- Magnet of a 24 V holding brake: it must pull an armature back against 257 N of springs. z = 0 is the pole face.
- Armature: 58 mm across, bore 14, 0.15 mm away when new, 0.25 worn.
- Coil: 26.2 to 42.8 mm, 12.5 long; two leads leave at 60°.
- Six springs, 5.5 mm across, 12 long when fitted, from the armature; R25.2 at 0°, 30°, 120°, 150°, 240°, 270°.
- Three 5 mm spacers with M3 screws, R26 at 15°, 135°, 255°.
- Behind: a wall at z = 17.5 with a 58 mm pilot; M3 screws on R24.5 at 90°, 205°, 335°.
- A 13.2 mm shaft turns inside.
- Motor leads pass at R28.2: three of 2.2 mm from 51° to 69°, one pair at 105°.
- 5 N m; dry, 120 °C. 5,000 a year.

The pull needs soft steel round the coil, and most of the shape is round, so it is turned from free-cutting bar, then milled and zinc plated.

The coil's groove runs from 26 to 43 mm, 13 deep. That leaves an inner pole of π/4 x (26² - 14²) = 377 mm². The 4.5 mm back carries the same flux through 2π x 13 x 4.5 = 368 mm², so neither chokes the other.

Spring pockets are 5.8 mm wide and 11.85 deep, which with the 0.15 gap makes the fitted 12. They lie in the outer pole, with about 0.8 mm to the groove.

The rim is 57.96 mm to slide into the pilot. Two channels in it, 3 mm deep, pass the motor's leads: one about 16 mm wide for the three, one 7 mm wide for the pair. A 4 mm slot open to the pole face lets the coil go in with its leads attached.

CAD program (build123d, mm):

```python
"""Brake body."""

from math import cos, radians, sin, tan
from build123d import *

LEAD_IN = 0.5
SLIP = 0.04
PHASE_ANGLES, SWITCH_ANGLE = (51, 60, 69), 105
BRAKE_D, BRAKE_L, BRAKE_BORE = 58, 17.5, 14
GROOVE_IN, GROOVE_OUT, GROOVE_DEEP = 26, 43, 13
AIR_GAP = 0.15
SPACER_R, SPACER_ANGLES = 26, (15, 135, 255)
SPRING_R, SPRING_ANGLES = 25.2, [angle + side for angle in SPACER_ANGLES for side in (-15, 15)]
SPRING_L = 12
SPRING_POCKET = 5.8
BRAKE_SCREW_R, BRAKE_SCREW_ANGLES, BRAKE_TAP, BRAKE_DRILL = 24.5, (90, 205, 335), 8, 9.5  # uneven: the brake fits one way only
CHANNEL_R, CHANNEL_W = 29.5, 7  # the stator's sleeved leads pass the brake in two channels
BRAKE_LEAD_ANGLE, BRAKE_LEAD_SLOT = PHASE_ANGLES[1], 4


def polar(radius, angle):
    return radius * cos(radians(angle)), radius * sin(radians(angle))


def ring_of(radius, angles):
    return [polar(radius, angle) for angle in angles]


BRAKE_SCREWS, SPACERS, SPRINGS = ring_of(BRAKE_SCREW_R, BRAKE_SCREW_ANGLES), ring_of(SPACER_R, SPACER_ANGLES), ring_of(SPRING_R, SPRING_ANGLES)


def half_section(*points):
    """A closed outline of (radius, z) to revolve; a third number rounds that corner."""
    with BuildSketch(Plane.XZ) as section:
        Polygon(*[p[:2] for p in points], align=None)
        for p in points:
            if len(p) == 3:
                fillet(section.vertices().sort_by_distance(p[:2])[0], p[2])
    return section.sketch


def band(inner, outer, z0, z1):
    """The half section of a ring between two diameters."""
    return half_section((inner / 2, z0), (outer / 2, z0), (outer / 2, z1), (inner / 2, z1))


def drilled(*steps):
    """A blind hole going down from z = 0 in (diameter, depth) steps; the last ends in a 140 degree point."""
    points, top = [(0, 0)], 0
    for diameter, depth in steps:
        points += [(diameter / 2, -top), (diameter / 2, -depth)]
        top = depth
    with BuildPart() as hole:
        revolve(half_section(*points, (0, -top - steps[-1][0] / 2 * tan(radians(20)))), Axis.Z)
    return hole.part


def from_rear(points, z):
    return [Pos(x, y, z) for x, y in points]


def from_front(points, z):
    return [Pos(x, y, z) * Rot(180, 0, 0) for x, y in points]


def lead_channels():
    with BuildSketch() as channels:
        SlotArc(Edge.make_circle(CHANNEL_R, start_angle=PHASE_ANGLES[0], end_angle=PHASE_ANGLES[-1]), CHANNEL_W)
        with Locations(polar(CHANNEL_R, SWITCH_ANGLE)):
            Circle(CHANNEL_W / 2)
    return channels.sketch


outer, bore = (BRAKE_D - SLIP) / 2, BRAKE_BORE / 2
with BuildPart() as body:
    revolve(half_section((bore, 0), (outer - LEAD_IN, 0), (outer, LEAD_IN), (outer, BRAKE_L - LEAD_IN), (outer - LEAD_IN, BRAKE_L),
                         (bore, BRAKE_L)), Axis.Z)
    revolve(band(GROOVE_IN, GROOVE_OUT, 0, GROOVE_DEEP), Axis.Z, mode=Mode.SUBTRACT)
    extrude(lead_channels(), amount=BRAKE_L, both=True, mode=Mode.SUBTRACT)
    with BuildSketch():  # open to the pole face, so that the coil goes in with its leads
        with PolarLocations(GROOVE_OUT / 2 + 3, 1, BRAKE_LEAD_ANGLE):
            Rectangle(8, BRAKE_LEAD_SLOT)
    extrude(amount=GROOVE_DEEP, mode=Mode.SUBTRACT)
    with Locations(*from_front(SPRINGS, 0)):
        Hole(SPRING_POCKET / 2, SPRING_L - AIR_GAP)
    with Locations(*from_front(SPACERS, 0), *from_rear(BRAKE_SCREWS, BRAKE_L)):
        add(drilled((3, BRAKE_TAP), (2.5, BRAKE_DRILL)), mode=Mode.SUBTRACT)

result = body.part
```
